When the handle of a pluggable transceiver is closed, something has to push its latch post out again. That is this part's job: at least 0.2 N at the post, for 100 operations, at 0 to 70 °C.

Measure x from the cage stop and z from the module's underside, in mm. The spring works between a flat ceiling at z 1.55, which reaches back to x 0.7, and the flat top of the latch lever at z 0.92, 6.2 wide. The lever pivots at x −4, z −0.65, and its post is at x 2.55. In release the lever tilts 6.7 degrees, so its top rises behind the pivot. In front of x −6.9 it steps up towards the ceiling. A peg, Ø1.0 and 0.5 long, hangs from the ceiling at x −5.7 to locate the spring. Yearly need: 100,000.

A coil has no room in a 0.63 gap, so this is a bowed leaf of stainless 301 spring strip, 0.06 thick and 5.8 wide, from a progressive die.

Both ends rest on the ceiling, at x −6.7 and 0.3, and the crown presses on the lever at x −2.1, 1.9 behind the pivot. For 0.3 N at the post the crown must give 0.3 × 6.55 / 1.9 = 1.0 N, which bends the leaf to about 470 MPa. Release lifts the lever 0.23 under the crown and adds about 350 MPa. Some 820 MPa is acceptable for hard spring strip over 100 operations.

The rear end stops at x 0.3 because the tilted lever leaves only about 0.12 there. A Ø1.1 hole drops over the peg; it lies near the front end, where the bending is low. The shape is the installed one, so the die must bow the leaf further to give the preload.

CAD program (CadQuery, mm):

```python
"""Return spring."""

import cadquery as cq

SLACK = 0.1
CHANNEL_Z = 1.55
ARM_TOP = 0.92
LEAF_T, LEAF_W, LEAF_R, LEAF_FRONT, LEAF_CROWN, LEAF_REAR = 0.06, 5.8, 0.6, -6.7, -2.1, 0.3
PEG_X = -5.7
PEG_D = 1
LEAF_LINE = [(LEAF_REAR, CHANNEL_Z - LEAF_T / 2), (LEAF_CROWN, ARM_TOP + LEAF_T / 2), (LEAF_FRONT, CHANNEL_Z - LEAF_T / 2)]


def bent(line, thick):
    """The section of a strip that is bent along a middle line, with a sharp bend."""
    start, bend, end = [cq.Vector(*p) for p in line]
    n1 = (bend - start).normalized().cross(cq.Vector(0, 0, 1))
    n2 = (end - bend).normalized().cross(cq.Vector(0, 0, 1))
    mitre = (n1 + n2) * (1 / (1 + n1.dot(n2)))
    sides = [(start, n1), (bend, mitre), (end, n2)]
    upper = [p + n * (thick / 2) for p, n in sides]
    lower = [p - n * (thick / 2) for p, n in sides]
    return [(p.x, p.y) for p in upper + lower[::-1]]


leaf = cq.Workplane("XZ").polyline(bent(LEAF_LINE, LEAF_T)).close().extrude(LEAF_W / 2, both=True)

# the bend at the crown: inside, then outside
leaf = (
    leaf.edges("|Y")
    .edges(cq.selectors.NearestToPointSelector((LEAF_CROWN, 0, ARM_TOP + LEAF_T)))
    .fillet(LEAF_R)
)
leaf = leaf.edges("|Y").edges("<Z").fillet(LEAF_R + LEAF_T)

peg_hole = (
    cq.Workplane("XY", origin=(PEG_X, 0, 0))
    .circle(PEG_D / 2 + SLACK / 2)
    .extrude(2 * CHANNEL_Z)
)

result = leaf.cut(peg_hole)
```
